Design the plate that closes one end of the welding machine's bed. Heights are from the floor, widths from the centre line.

The bed's skin ends flush with you: 300 mm out from 80 to 480 mm high, sloping in to 250 mm at 590, then upright to 685. Frame tubes, 80 mm square, end against your inner face, centred at 255 out and 120 high, and at 140 out and 560 high. Guide blocks and clamps are slid on from this end; they need 168 mm either side of the centre, from 614 mm up. A removable stop then covers that opening, from 540 to 685 high. Three M8 screws hold it, at 565 high, in the middle and 70 either side. A tailstock may run into it with 1 kN, outward, at 650 mm. We need 24 a year.

The skin fixes the outline, so I follow it and spend the choices on the opening and the thickness. The plate is laser-cut from 10 mm S235 and welded round the tubes and skins.

The opening is 188 mm to each side and goes down to 605 mm. Blocks and clamps pass with 20 mm at the sides and 9 mm below.

The stop's screws go into M8 threads through the plate, so no nuts have to be held behind it, down between the top tubes. When the tailstock hits, the stop pries about its lower edge at 540 mm: 1,000 N × 110 / 25 = 4,400 N, or about 1.5 kN a screw. Ten millimetres of thread, more than one diameter, carries that easily. All corners are rounded to 5 mm.

The part in CadQuery (millimetres):

```python
"""End plate."""

import cadquery as cq

END_T = 10
BED_TOP = 600
SKIN_Y = 300
SKIN_LOW = 80
CREASE_Z = 480
BAND_Y = 250
BAND_LOW = 590
BAND_TOP = 685
END_STOP_HALF = 200
END_BOLT_D = 8
END_BOLT_STEP = 70
END_BOLT_Z = 565


def symmetric(half):
    return [*half, *[(-u, v) for u, v in half[::-1]]]


notch = END_STOP_HALF - 12
plate = (
    cq.Workplane("YZ")
    .polyline(symmetric([(SKIN_Y, SKIN_LOW), (SKIN_Y, CREASE_Z), (BAND_Y, BAND_LOW), (BAND_Y, BAND_TOP), (notch, BAND_TOP), (notch, BED_TOP + 5)]))
    .close()
    .extrude(END_T)
    .edges("|X")
    .fillet(5)
    .faces(">X")
    .workplane(origin=(0, 0, END_BOLT_Z))
    .rarray(END_BOLT_STEP, 1, 3, 1)
    .hole(END_BOLT_D)
)

result = plate
```
